Two beams form the sliding bed of a shop press, and at each end an M12 tie bolt, tightened to 50 N·m, pulls them together against one of these parts, 8,000 a year. The beams' backs must stay 104 mm apart so that they slide along posts 100 ± 2 mm wide, and each back carries a 7.94 mm stiffening plate on the side that faces the other beam. The bolt runs at the beams' mid-depth, 199 mm from the middle of the bed, and the posts' flange edges begin at 221 mm; under load the beams also try to roll about their length, and the garage is damp.

This part sets the gap that lets the bed slide, so its length matters most: 104 mm less two 7.94 mm plates is 88.12 mm. On the widest post, 102 mm, that leaves 2 mm of play.

I saw it from 30 mm tube with an 8 mm wall. The bolt clamps with about 50 / (0.2 × 0.012) = 21 kN, which is only 38 MPa over the tube's 553 mm², so mild steel S235 is enough and strength does not set the diameter. The width is there for the rolling of the beams: a 30 mm face, square to the bolt, resists tilting better than a thin sleeve would. Its edge reaches 214 mm from the middle of the bed, 7 mm short of the posts.

The 14 mm bore passes the M12 bolt freely. The ends are tumbled, so that no saw burr holds the beams off their seats, and the tube is powder coated.

The part in CadQuery (millimetres):

```python
"""Bed spacer."""

import cadquery as cq

POST_D = 100
GUIDE_GAP = POST_D + 4
DOUBLER_T = 7.94  # on the webs' backs from upright to upright; they keep the channels from twisting, and their ends guide the bed
SPACER_D, SPACER_WALL = 30, 8
SPACER_L = GUIDE_GAP - 2 * DOUBLER_T

bore = SPACER_D - 2 * SPACER_WALL

result = cq.Workplane("XY").circle(SPACER_D / 2).circle(bore / 2).extrude(SPACER_L)
```
